Two parallel shafts in a robot's hand must turn the same way at the same speed. A gear between them is needed, and the hand works in any attitude. Heights are from the floor plate of the gear chamber.

- Mates: two gears of 60 teeth, module 3, 20°, axes 180 mm away on opposite sides, teeth from 6 to 31.
- Bearing: double row, 30 × 62 × 24, from 6 to 30, on a fixed pin. The pin's Ø39 head lies from 2 to 6.
- Above the bearing stands a fixed boss, Ø40 up to 36, widening to Ø64 at 40.
- Peak torque at each mate 185 N m, reversing, 750 rpm, grease.
- One per arm, 20 arms a year.

Equal distances of 180 mm make this a third gear of 60 teeth, Ø186 over the tips. The toothed disc is 28 mm thick, from 4 to 32, and overlaps its mates by 2 mm and 1 mm.

Because the hand turns over, a press fit alone should not hold the gear on its bearing. The outer ring sits between a 2 mm shoulder of Ø55 and a circlip in a Ø65 groove. The shoulder passes round the pin's head. The groove would break out of the disc's face, so a Ø76 hub carries on to 36. This leaves nearly 4 mm behind the circlip and 5.5 mm of wall outside it, and still ends where the boss begins to widen.

The tooth force is 185 / 0.09 = 2.1 kN, about 65 MPa at the root and reversed in each turn. Carburised 16MnCr5 bears it easily. The blank is turned, then hobbed with a standard cutter.

The part in build123d (millimetres):

```python
"""Side idler. z = 0 is the toothed disc's lower face, 4 above the floor plate; +z leads away from the plate."""

import math
from collections import namedtuple
from build123d import *

Bearing = namedtuple("Bearing", "name bore outer width grams")
Gear = namedtuple("Gear", "module teeth start end")
Blank = namedtuple("Blank", "outside inside")  # steps of a turned piece from z = 0: (diameter, where the step ends)
Circlip = namedtuple("Circlip", "thick back tips lug hole groove groove_width")  # back, tips and lug: its radial widths


def polar(radius, angle, centre=(0, 0)):
    return centre[0] + radius * math.cos(math.radians(angle)), centre[1] + radius * math.sin(math.radians(angle))


LEAD_IN = 1
SNUG = 0.01
BACKLASH = 0.15
KEYS = {10: (8, 5, 3.3), 12: (8, 5, 3.3), 18: (11, 7, 4.4), 20: (12, 7.5, 4.9)}  # DIN 6885 A, by width: height, depths in shaft and hub
SIDE_IDLER_BEARING = Bearing("double row ball bearing 3206 C4", 30, 62, 24, 290)
SIDE_IDLER = Gear(3, 60, 0, 28)
SIDE_IDLER_SHOULDER = 2
SIDE_IDLER_BLANK = Blank([(186, SIDE_IDLER.end), (76, 32)], [(55, SIDE_IDLER_SHOULDER), (62 - SNUG, 32)])
SIDE_CLIP, SIDE_CLIP_Z = Circlip(2, 5.5, 3.5, 7.3, 2.5, 65, 2.15), SIDE_IDLER_SHOULDER + SIDE_IDLER_BEARING.width  # DIN 472 62 x 2; it shuts the bearing in against the shoulder
SIDE_CLIP_GROOVE = (SIDE_CLIP.groove, SIDE_CLIP_Z, SIDE_CLIP_Z + SIDE_CLIP.groove_width)


def point(axis, spot, h):
    return Vector({"X": (h, *spot), "Y": (spot[0], h, spot[1]), "Z": (*spot, h)}[axis[-1]])


def sign(way):
    return -1 if way[0] == "-" else 1


def frame(way, h=0, spot=(0, 0)):
    return Plane(point(way, spot, h), x_dir=point(way, (1, 0), 0), z_dir=point(way, (0, 0), sign(way)))


def outline(points):
    """A polygon; a third number rounds that corner."""
    if sum(a[0] * b[1] - a[1] * b[0] for a, b in zip(points, points[1:] + points[:1])) < 0:
        points = points[::-1]
    with BuildSketch() as sketch:
        Polygon(*(p[:2] for p in points), align=None)
        for p in points:
            if len(p) == 3:
                fillet(sketch.vertices().sort_by_distance((p[0], p[1], 0))[0], p[2])
    return sketch.sketch


def oblong(u0, u1, v0, v1, r=0):
    return outline([(u, v, r) if r else (u, v) for u, v in ((u0, v0), (u1, v0), (u1, v1), (u0, v1))])


def raised(axis, sketch, h0, h1, draft=0, mode=Mode.ADD):
    """Extrudes a sketch from h0 to h1, narrowing by the draft."""
    plane = frame(("+" if h1 > h0 else "-") + axis, h0)
    with BuildPart() as prism:
        extrude(sketch, abs(h1 - h0), taper=draft)
    add(plane * (prism.part if plane.y_dir.dot(point(axis, (0, 1), 0)) > 0 else prism.part.mirror(Plane.XZ)), mode=mode)


def spun(axis, profile, at=(0, 0), mode=Mode.ADD, span=None):
    """Revolves a profile of (radius, place along the axis), all round or over a span of angles."""
    start, end = span or (0, 360)
    centre, direction, across = point(axis, at, 0), point(axis, (0, 0), 1), point(axis, polar(1, start), 0)
    revolve(Plane(centre, across, across.cross(direction)) * outline(profile), Axis(centre, direction), end - start, mode=mode)


def drum(axis, r, h0, h1, at=(0, 0), mode=Mode.ADD, inner=0, draft=0):
    lean = abs(h1 - h0) * math.tan(math.radians(draft))
    spun(axis, [(inner, h0), (r, h0), (r - lean, h1), (inner and inner + lean, h1)], at, mode)


def contour(steps, side, sharp=0):
    """The (radius, z) points of a turned outside (side 1) or bore (side -1), with each standing edge chamfered but those of the sharp diameter."""
    points, start = [], 0
    for k, (d, end) in enumerate(steps):
        rises = [side * (d - steps[j][0]) / 2 if 0 <= j < len(steps) else math.inf for j in (k - 1, k + 1)]
        first, last = (0 if rise <= 0 or d == sharp else LEAD_IN if rise > 3 and end - start > 4 else 0.5 for rise in rises)
        points += [(d / 2 - side * first, start)] * (first > 0) + [(d / 2, start + first), (d / 2, end - last)] + [(d / 2 - side * last, end)] * (last > 0)
        start = end
    return points


def length(blank):
    return blank.outside[-1][1]


def turned(blank, sharp=0):
    spun("Z", contour(blank.outside, 1, sharp) + (contour(blank.inside, -1) or [(0, 0), (0, length(blank))])[::-1])


def half_tooth(module, teeth, r, thinned=BACKLASH):
    """Half the angle that an involute tooth of 20 degrees spans at a radius."""
    pitch, involute = module * teeth / 2, lambda a: math.tan(a) - a
    base = pitch * math.cos(math.radians(20))
    return math.degrees((math.pi * module / 2 - thinned) / (2 * pitch) + involute(math.radians(20)) - involute(math.acos(min(base / r, 1))))


def teeth_outline(module, teeth, thinned=BACKLASH, dedendum=1.25, addendum=1):
    """An involute gear; a tooth stands on +x."""
    pitch = module * teeth / 2
    root, tip = pitch - dedendum * module, pitch + addendum * module
    foot = max(root, pitch * math.cos(math.radians(20)))
    flank = [(r, half_tooth(module, teeth, r, thinned)) for r in (foot, (foot + tip) / 2, tip)]
    edges = []
    for k in range(teeth):
        a, b = 360 * k / teeth, 360 * (k + 1) / teeth
        up, down = [polar(r, a - w) for r, w in flank], [polar(r, a + w) for r, w in flank[::-1]]
        floor = [down[-1], *([polar(root, a + flank[0][1]), polar(root, b - flank[0][1])] if foot > root else []), polar(foot, b - flank[0][1])]
        edges += [Edge.make_three_point_arc(*up), Edge.make_line(up[-1], down[0]), Edge.make_three_point_arc(*down), *(Edge.make_line(p, q) for p, q in zip(floor, floor[1:]))]
    return Wire(edges)


def keyway(bore, width, z0, z1):
    raised("Z", oblong(0, bore / 2 + KEYS[round(width)][2], -width / 2, width / 2), z0, z1, mode=Mode.SUBTRACT)


blank = SIDE_IDLER_BLANK
gear = SIDE_IDLER
key = 0
groove = SIDE_CLIP_GROOVE

tip, rim = gear.module * (gear.teeth + 2), gear.module * (gear.teeth - 3)
with BuildPart() as part:
    turned(blank._replace(outside=[(rim if d == tip else d, end) for d, end in blank.outside]), rim)
    if key:
        keyway(min(d for d, _ in blank.inside), key, 0, length(blank))
    if groove:
        drum("Z", groove[0] / 2, *groove[1:], mode=Mode.SUBTRACT)
    extrude(Plane.XY.offset(gear.start) * Face(teeth_outline(gear.module, gear.teeth), [Wire.make_circle(rim / 2)]), gear.end - gear.start, dir=(0, 0, 1), clean=False)

result = part.part
```
